A guided air cylinder in a robot's gripper lowers this plate onto a filled bag, to keep it still while the arm swings. 150 a year.

Datum: the middle of the plate's top face, x along the bag.

- It hangs from a steel yoke of 46 mm (x) by 116 mm (y), with four M6 threads at 28 by 56 mm.
- Bags are up to 800 mm long and 450 mm wide, dusty, and easily torn.
- Force: about 250 N in use, 754 N if the regulator is set wrong.
- The gripper's fingers leave 522 mm free in y.
- With the plate up, hose fittings come within 4 mm of its top face, out to 110 mm from the middle in y. Nothing may stand up there.
- It rubs on bags all day, so it should not depend on paint.

The plate must be light, smooth and stiff, yet ribs on top would hit the fittings. So I put the stiffness at the edges. It is 3 mm stainless 304, laser cut and bent, and needs no paint that bags would rub off.

The flat is 440 by 270 mm. Both long edges turn up by 30° in 32 mm lips, which start outside the fittings. They raise the section's second moment from about 750 mm⁴ for a flat sheet to about 16,000. At the wrong setting of 754 N, the 197 mm that overhang the yoke along x then see only some 35 MPa, taken over the whole section. The flat beside the yoke works harder, as the yoke holds only the middle 116 mm in y. On each side 77 mm of flat stand out with 215 N on them, which makes 8,300 N mm. If the yoke's 46 mm alone take that, the sheet sees some 120 MPa. Along x it is worse: each overhang carries 338 N, which makes 33,000 N mm. If the 116 mm of flat on the yoke take that without the lips, the sheet sees some 190 MPa. 304 yields at about 210, so it holds, but with little to spare.

The lips also turn the long cut edges away from the bag; the short ones stay flat and must be deburred. Their inside bend radius is 4 mm, so the bag meets a round corner. At 332 mm over the lips, the plate stays well inside the fingers.

Four 6.6 mm holes match the yoke's threads. The screws go in from below, so their heads stand out of the face that rubs on the bag. They must be M6 button heads, which are round and only 3.3 mm high.

The model, in build123d:

```python
"""Press plate. Its top at z = 0, the long edges turned up."""

import math
from build123d import *

CLEAR = {3: 3.4, 4: 4.5, 5: 5.5, 6: 6.6, 8: 9, 10: 11, 12: 13.5, 16: 17.5, 20: 22}
PRESS_PLATE, PRESS_T, PRESS_LIP, PRESS_LIP_ANGLE, YOKE_SCREWS = (440, 270), 3, 32, 30, (28, 56)
MAX = (Align.CENTER, Align.CENTER, Align.MAX)


def corners(dx, dy):
    return [Pos(x * dx / 2, y * dy / 2) for x in (-1, 1) for y in (-1, 1)]


def drilled(d, depth, sink=None):
    """A through hole below the face at z = 0; sink: a counterbore's diameter and depth."""
    Cylinder(d / 2, depth, align=MAX, mode=Mode.SUBTRACT)
    if sink:
        Cylinder(sink[0] / 2, sink[1], align=MAX, mode=Mode.SUBTRACT)


def rounded(*points):
    """A polygon of corners (x, y, radius)."""
    with BuildSketch() as sketch:
        Polygon(*[p[:2] for p in points], align=None)
        for x, y, r in points:
            if r:
                fillet(sketch.vertices().sort_by_distance((x, y, 0))[0], r)
    return sketch.sketch.face()


PRESS_R = 4  # inside the bends of its lips

def section(y, z, r):
    a = math.radians(PRESS_LIP_ANGLE)
    knee = PRESS_PLATE[1] / 2 + (r - PRESS_R) * math.tan(a / 2) + PRESS_R * math.tan(a / 2)
    reach = PRESS_LIP + r * math.tan(a / 2)
    return [(y * knee, z, r), (y * (knee + reach * math.cos(a)), z + reach * math.sin(a), 0)]

below = (-PRESS_T, PRESS_R + PRESS_T)
with BuildPart() as plate:
    extrude(Plane.YZ * rounded(*section(1, *below), *section(1, 0, PRESS_R)[::-1], *section(-1, 0, PRESS_R), *section(-1, *below)[::-1]), PRESS_PLATE[0] / 2, both=True)
    with Locations(*corners(*YOKE_SCREWS)):
        drilled(CLEAR[6], PRESS_T)

result = plate.part
```
